We need a cross member that carries a vertical thruster's mount between the side plates of an underwater vehicle. Measure from its middle: x forward, y along it, z up.

The plates' inner faces are at y = ±115. Two M4 screws enter each end from outside, 4.5 mm from the axis in both x and z, on one diagonal. At the two forward places that diagonal leans the other way, and one part should serve all four.

The mount's flat back lies at x = 9, with M4 screws at y = ±29, z = 0. Behind the forward ones, the hull's bolt heads begin at x = -15. Trim weights, 60 × 18 mm, hang underneath, centred on y = ±72, each by two M4 at ±20 mm.

The upper ones are also lifting points: 270 N upward at the middle. Sea water; 48 a year.

An 18 mm square bar of acetal puts a face at x = 9 for the mount and stays clear of the bolt heads behind. Lifting bends it with 270 × 230 / 4 = 15,500 N mm. Over 18³ / 6 = 972 mm³ that is 16 MPa, about a quarter of what acetal bears.

It is sawn to 230 mm, then drilled and tapped in a jig; nothing else is machined. Turning the bar end for end mirrors the screws' diagonal. The two mount holes are therefore tapped right through, so that they serve from either face.

The end threads are 12 mm deep, three times the screw's diameter. Their drill points stop 15 mm in, which leaves about 6 mm to the outermost weight hole. The four weight holes are blind, from below.

CAD program (build123d, mm):

```python
"""Thruster bar."""

from build123d import *

PITCH = {2: 0.4, 3: 0.5, 4: 0.7, 5: 0.8, 10: 1.5, 16: 2}
SPAN = 230  # between the side plates
INSIDE = SPAN / 2
BAR, BAR_HOLE, BAR_THREAD = 18, 4.5, 12  # side, screw offset in x and in z, thread depth
WEIGHT_HOLE = 20
TRIM_SEATS = (-72, 0, 72)
MOUNT_HOLE = 29


def rounded(corners, plane=Plane.XY):
    """A polygon through (u, v), each corner rounded by its third number if it has one."""
    with BuildSketch(plane) as sketch:
        Polygon(*[corner[:2] for corner in corners], align=None)
        for u, v, radius in (corner for corner in corners if len(corner) == 3):
            fillet(sketch.vertices().sort_by_distance((u, v, 0))[0], radius)
    return sketch.sketch


def half_section(points):
    """Half the section of a round piece, as (diameter, z), ready to revolve about Z."""
    return rounded([(d / 2, *rest) for d, *rest in points], Plane.XZ)


def tapped_hole(d, thread):
    """A blind hole down from z = 0: the thread, and three pitches of tap drill with its point below it."""
    core, depth = d - PITCH[d], thread + 3 * PITCH[d]
    with BuildPart() as hole:
        revolve(half_section([(0, 0), (d, 0), (d, -thread), (core, -thread), (core, -depth), (0, -depth - 0.3 * core)]), Axis.Z)
    return hole.part


def facing(origin, way, up=None):
    """A place whose z points along way, and whose y points along up."""
    return Plane(origin, x_dir=Vector(up).cross(Vector(way)) if up else None, z_dir=way).location


BAR_ENDS = [((k * BAR_HOLE, side * INSIDE, k * BAR_HOLE), (0, side, 0)) for side in (-1, 1) for k in (-1, 1)]
THRUSTER_BAR_HOLES = [((BAR / 2, side * MOUNT_HOLE, 0), (1, 0, 0)) for side in (-1, 1)]
WEIGHT_HOLES = [(0, side * WEIGHT_HOLE) for side in (-1, 1)]
THRUSTER_BAR_SEATS = [((0, seat + v, -BAR / 2), (0, 0, -1)) for seat in TRIM_SEATS[::2] for _, v in WEIGHT_HOLES]
through = THRUSTER_BAR_HOLES
blind = THRUSTER_BAR_SEATS

with BuildPart() as bar:
    Box(BAR, SPAN, BAR)
    with Locations(*[facing(*hole) for hole in (*BAR_ENDS, *blind)]):
        add(tapped_hole(4, BAR_THREAD), mode=Mode.SUBTRACT)
    for hole in through:
        with Locations(facing(*hole)):
            Hole(2)

result = bar.part
```
